- Joins a mower's height dial to the drum that it turns, through the lid of a sealed housing.
- Datum: top face of the drum, on the axis; z up, x toward the motor lead when the dial is at its middle setting, mm.
- Drum: 102 outside diameter, wall about 3.5. Three screw bosses at radius 57, at 30, 150 and 270 degrees from x, faces at z −6, for 2.9 thread-forming screws.
- Lid: plain bearing, bore 20.6, from z 5 to 12. It also keeps the drum down, with 1 of end play. Above it sits a lip seal for a 20 shaft, to z 17.
- Dial: hexagonal socket, 16.2 across flats, from z 18; a 2.9 screw enters from the +x side at z 27.
- A 4.5 motor lead rises through the drum and stays still while the cap turns 240 degrees. It needs the room between radius 22 and 42.
- Motor cup: slides up and down inside the drum, and reaches z −1 at the highest cut.
- Up to 1 N m by hand; 70 °C inside; rain above the seal.

The standing lead decides the shape. The cap's plate has a slot through 290 degrees, so the spindle hangs on one 70 degree sector. The sector is 2.5 mm thick, with three ribs on top. Glass-filled nylon gives it stiffness for the dial's torque.

A skirt reaches 6 mm down round the drum and centres the cap, and three ears take the screws. A collar at z 4 leaves the 1 mm of end play under the lid's bearing.

The spindle is 20 mm where it runs in bearing and seal, and a 16 mm hexagon above, which ends at z 34. It is hollowed from both ends to keep the walls even. The two main bores stop 3 mm apart, so rain in the dial can't run down inside. A tongue is left in the hexagon for the dial's screw, and a slide in the mould forms its hole.

The part in build123d (millimetres):

```python
"""Drum cap. Here z counts from the ground under the mower; the datum, the drum's top face, lies at z 180."""

import math
from build123d import *

def oblong(length, width, r, x=0.0, y=0.0):
    """The corners (x, y, radius) of a rounded rectangle."""
    return [(x + a * length / 2, y + b * width / 2, r) for a, b in ((-1, -1), (1, -1), (1, 1), (-1, 1))]


DRAFT, SLIGHT = (math.tan(math.radians(angle)) for angle in (1, 0.55))  # mould draft on walls; on ribs, bosses and bores
COVE = 1.2
PILOT = {2.2: 1.75, 2.9: 2.3, 3.5: 2.8, 4.2: 3.35}
CLEAR = {2.2: 2.5, 2.9: 3.3, 3.5: 3.9, 4.2: 4.7}
DIAL_FOOT = 198
DIAL_SCREW_Z = 207
DRUM_TOP = 180
DRUM_BORE_R = 47
DRUM_R = 51
DRUM_EAR_R = 57
DRUM_EAR_Z = 174
DRUM_EARS = (30, 150, 270)
CAP_T = 2.5
SPINDLE_D = 20
SPINDLE_HEX = 16
SPINDLE_TOP = 214
SPOKE = 35
CAP_COLLAR = 1.5


def polar(r, degrees, x=0.0, y=0.0):
    return x + r * math.cos(math.radians(degrees)), y + r * math.sin(math.radians(degrees))


def both(half):
    """A whole plan from its right half."""
    return list(half) + [(p[0], -p[1], *p[2:]) for p in reversed(half) if p[1]]


def outline(plan, grow=0.0, z=0.0):
    """The closed outline through corners (x, y, radius), grown outward, at height z."""
    spots = [Vector(p[0], p[1], z) for p in plan]
    way = math.copysign(1, sum(a.X * b.Y - b.X * a.Y for a, b in zip(spots, spots[1:] + spots[:1])))
    corners = []
    for k, p in enumerate(spots):
        a, b = (p - spots[k - 1]).normalized(), (spots[(k + 1) % len(spots)] - p).normalized()
        turn = math.atan2(a.cross(b).Z, a.dot(b))
        p += Vector(a.Y + b.Y, -a.X - b.X).normalized() * (way * grow / math.cos(turn / 2))
        r = max(plan[k][2] + grow * way * math.copysign(1, turn), 0.3) if plan[k][2:] and plan[k][2] else 0
        run = r * abs(math.tan(turn / 2))
        corners.append((p - a * run, p + (b - a).normalized() * (r / math.cos(turn / 2) - r), p + b * run, r))
    edges = []
    for k, (start, middle, end, r) in enumerate(corners):
        if r:
            edges.append(Edge.make_three_point_arc(start, middle, end))
        edges.append(Edge.make_line(end, corners[(k + 1) % len(corners)][0]))
    return Wire(edges)


def prism(plan, z0, z1, grow=0.0, draft=0.0):
    """A plan raised from z0 to z1; it narrows by draft for each mm on the way."""
    if not draft:
        return Solid.extrude(Face(outline(plan, grow, z0)), (0, 0, z1 - z0))
    return Solid.make_loft([outline(plan, grow, z0), outline(plan, grow - draft * abs(z1 - z0), z1)], ruled=True)


def peg(d, z0, z1, at=(0, 0), draft=DRAFT):
    """A round boss or hole, d across at z0, that narrows by draft toward z1."""
    base, length = Plane((at[0], at[1], z0), z_dir=(0, 0, z1 - z0)), abs(z1 - z0)
    return Solid.make_cone(d / 2, d / 2 - draft * length, length, base) if draft else Solid.make_cylinder(d / 2, length, base)


def rod(d, z0, z1, at=(0, 0)):
    return peg(d, z0, z1, at, 0)


def peg_x(d, x0, x1, at=(0, 0), draft=DRAFT):
    return Plane.YZ * peg(d, x0, x1, at, draft)


def rib(a, b, t, z0, z1):
    """A drafted rib from a to b in plan, t thick at z0."""
    n = Vector(b[1] - a[1], a[0] - b[0]).normalized() * (t / 2)
    return prism([(p[0] + s * n.X, p[1] + s * n.Y) for p, s in ((a, 1), (b, 1), (b, -1), (a, -1))], z0, z1, 0, SLIGHT)


def section(profile):
    """The sketch of a turned shape, from (radius, z) or (radius, z, corner radius)."""
    return Plane.XZ * Face(outline(profile))


def cut(*tools):
    add(list(tools), mode=Mode.SUBTRACT)


def join(*features):
    add(list(features))


def edges_at(shape, z):
    return [e for e in shape.edges() if all(abs((e @ u).Z - z) < 0.001 for u in (0, 0.5, 1))]


def round_at(solid, z, r):
    """The solid with its edges at height z rounded."""
    return solid.fillet(r, edges_at(solid, z))


def hexagon(flats):
    return [polar(flats / math.sqrt(3), 30 + 60 * k) for k in range(6)]


SPINDLE_CORING = both([(-1.5, 2.7), (3.8, 2.7), (3.8, 4.4), (0, 6.3), (-5.5, 3.2)])  # leaves a tongue for the dial's screw


def tongue_coring(grow=0.0):
    return prism(oblong(6, 2, 0.6, 3.2), DIAL_FOOT - 4, DIAL_SCREW_Z - 3.5 + grow, grow, DRAFT)


def dial_pilot():
    return peg_x(PILOT[2.9], 0.3, 10, (0, DIAL_SCREW_Z), 0)


def lead_slot(z0, z1):
    """The slot in the drum cap that the blade motor's lead stands in at every setting."""
    return rod(2 * DRUM_BORE_R - 4, z0, z1) - rod(34, z0, z1) - prism([(0, 0), polar(70, 180 - SPOKE), polar(70, 180 + SPOKE)], z0, z1)


top = DRUM_TOP + CAP_T
with BuildPart() as cap:
    revolve(section([(0, DRUM_TOP), (DRUM_R + 0.1, DRUM_TOP, COVE), (DRUM_R + 0.25, DRUM_EAR_Z), (DRUM_R + 2.6, DRUM_EAR_Z), (DRUM_R + 2.4, top, COVE + 2.3), (14, top), (14, top + CAP_COLLAR),
                     (SPINDLE_D / 2 + 0.1, top + CAP_COLLAR, COVE), (SPINDLE_D / 2 - 0.05, DIAL_FOOT - 0.8), (SPINDLE_D / 2 - 0.5, DIAL_FOOT), (0, DIAL_FOOT)]), Axis.Z)
    add(prism(hexagon(SPINDLE_HEX), DIAL_FOOT, SPINDLE_TOP, 0, SLIGHT))
    for angle in DRUM_EARS:
        add(Rot(0, 0, angle) * prism([(DRUM_R + 1, -4.5), (DRUM_EAR_R + 4.5, -4.5, 4), (DRUM_EAR_R + 4.5, 4.5, 4), (DRUM_R + 1, 4.5)], DRUM_EAR_Z, DRUM_EAR_Z + CAP_T))
    join(*(rib(polar(15, angle), polar(DRUM_R, angle), 2, top - 1, top + 1.2) for angle in (180 - SPOKE + 6, 180, 180 + SPOKE - 6)))
    cut(lead_slot(DRUM_TOP, top))
    cut(round_at(peg(SPINDLE_D - 6, DRUM_TOP, DIAL_FOOT - 3), DIAL_FOOT - 3, COVE), prism(SPINDLE_CORING, SPINDLE_TOP, DIAL_FOOT, 0, SLIGHT), tongue_coring(), dial_pilot())
    cut(*(rod(CLEAR[2.9], DRUM_EAR_Z, top, polar(DRUM_EAR_R, angle)) for angle in DRUM_EARS))

result = cap.part
```
